- Corner column of a welded cabinet frame, used at the front left and rear right; 40 a year.
- Datum: the column's lower end and the centreline of its outer side face.
- 8 mm plates close both ends; the frame is 793 mm high over them.
- The lower plate holds a levelling foot whose M16 stem rises 42 mm into the column. The upper plate takes two M8 deck bolts, 36 mm apart along the cabinet's depth.
- 30 mm wide rails butt against it from the side and from the front or rear.
- A shelf bracket bolts to the outer side face with three M6 screws at 702, 742 and 764 mm, 12 mm off the centreline toward the nearer end of the cabinet. Its flange reaches 30 mm that way and 20 mm the other. The back of the joint cannot be reached.
- Loads: 1300 N down when the cabinet rocks on two feet; 180 N on the bracket at the front, which takes two thirds of the shelf's load, 188 mm out.
- Indoor factory air.

The column has to be deep enough for a 50 mm bracket flange and a pair of deck bolts, yet narrow from the front. A 30 × 70 mm tube does both, and its 24 mm inner width clears the M16 stem by 4 mm on each side.

It is sawn from S235 tube to 793 − 2 × 8 = 777 mm, welded into the frame and powder coated with it.

The bracket's moment is 180 N × 0.188 m = 34 Nm. With a 3 mm wall the section modulus about the weak axis is 5.6 cm³, so the stress is about 6 MPa. The wall is there for the welds and rivet nuts more than for strength.

Nobody can hold a nut inside a closed tube, so three 9 mm holes take M6 rivet nuts. They go through the outer wall only and are drilled in a jig. Because they sit 12 mm off centre, this post is handed and fits two diagonal corners.

CAD program (FreeCAD, mm):

```python
"""Corner post for the front left and rear right. The origin is on the tube's axis at its lower end; the outer side face is at x = 15, and +y points to the nearer end of the cabinet."""

import FreeCAD as App
import Part
from FreeCAD import Vector

RIVET_HOLE = {4: 6, 5: 7, 6: 9}
FRAME_Z0, FRAME_Z1 = 50, 843
TUBE = 30
POST_D = 70
THICK_WALL = 3
CAP_T = 8
POST_Z0, POST_L = FRAME_Z0 + CAP_T, FRAME_Z1 - FRAME_Z0 - 2 * CAP_T
BOLT_IN = 12  # the bracket's screws stand so far off the face's centreline
WING_BOLT_Z = (760, 800, 822)
X = Vector(1, 0, 0)


def holes(d, points, way, depth):
    return [Part.makeCylinder(d / 2, depth, p, way) for p in points]


def slab(w, h, r, thickness):
    """A rectangle with round corners, raised from the XY plane."""
    box = Part.makeBox(w, h, thickness, Vector(-w / 2, -h / 2, 0))
    corners = [e for e in box.Edges if e.BoundBox.ZLength > thickness / 2]
    return box.makeFillet(r, corners)


def tube(w, h, wall, length):
    outer = slab(w, h, wall + 1, length)
    inner = slab(w - 2 * wall, h - 2 * wall, 1, length)
    return outer.cut(inner)


def corner_post():
    post = tube(TUBE, POST_D, THICK_WALL, POST_L)
    # from the tube's axis out through the side wall
    points = [Vector(0, BOLT_IN, z - POST_Z0) for z in WING_BOLT_Z]
    return post.cut(holes(RIVET_HOLE[6], points, X, TUBE))


result = corner_post()
Part.show(result)
```
